Technicians plug into an indoor robot at a small panel on its outer wall, over an opening 76 mm wide and 100 high, with M4 nuts in the wall 45 mm to either side of the opening's centre and 55 mm above and below it. It carries a joystick socket and a reset button, both M16 with 19 mm nuts behind; a VGA socket (body 18.6 x 9.6, M3 screws 25 apart), an Ethernet socket (16.6 x 14.6, 27 apart) and an hour meter (36.6 x 23.6, 45 apart), whose flanges are 9 mm longer than their screw pitch. All bodies reach inward through the opening, and 60 panels a year are needed.

Everything behind the panel has to pass a 76 x 100 mm opening, so the layout comes first. The two M16 devices go side by side at the top, 37 mm above the centre, where their nuts just stay inside the opening. VGA and Ethernet share the middle row with 4 mm between their flanges. The hour meter takes the bottom.

The plate is 104 x 124 mm, which covers the opening by 14 mm at the sides and 12 mm above and below and leaves room for the wall screws. It is 3 mm 5052-H32, laser-cut and powder coated; no fold is needed.

The M3 threads for the two sockets and the hour meter are tapped straight into the sheet. Six turns of thread hold such light parts, and it saves six loose nuts. The panel is wired on the bench and goes on as one unit.

The model, in CadQuery:

```python
"""Service panel."""

import cadquery as cq

SHEET = 3
CLEAR = {3: 3.4, 4: 4.5, 5: 5.5, 6: 6.6, 8: 9, 10: 11}
PANEL = (104, 124)
PANEL_SCREWS = [(u, z) for u in (-45, 45) for z in (-55, 55)]
JOYSTICK_AT, RESET_AT, SMALL_HOLE = (-18, 37), (20, 37), 16.2
INSTRUMENTS = {"VGA socket": ((-19, 7), (19, 10), 25), "Ethernet socket": ((20, 8), (17, 15), 27), "Hour meter": ((0, -32), (37, 24), 45)}  # place, cut-out, screw pitch


def moved(spots, by):
    return [(u + by[0], v + by[1]) for u, v in spots]


def instrument_screws(name):
    pitch = INSTRUMENTS[name][2]
    return [(-pitch / 2, 0), (pitch / 2, 0)]


PANEL_M3 = [spot for name in INSTRUMENTS for spot in moved(instrument_screws(name), INSTRUMENTS[name][0])]

panel = (
    cq.Workplane("XY")
    .rect(*PANEL)
    .extrude(SHEET)
    .edges("|Z")
    .fillet(3)
    .faces(">Z")
    .workplane(origin=(0, 0, SHEET))
    .pushPoints(PANEL_SCREWS)
    .hole(CLEAR[4], SHEET)
    .pushPoints([JOYSTICK_AT, RESET_AT])
    .hole(SMALL_HOLE, SHEET)
)
for at, size, _ in INSTRUMENTS.values():
    panel = panel.cut(cq.Workplane("XY").center(*at).rect(*size).extrude(SHEET))
panel = panel.cut(cq.Workplane("XY").pushPoints(PANEL_M3).circle(3 / 2).extrude(SHEET))

result = panel
```
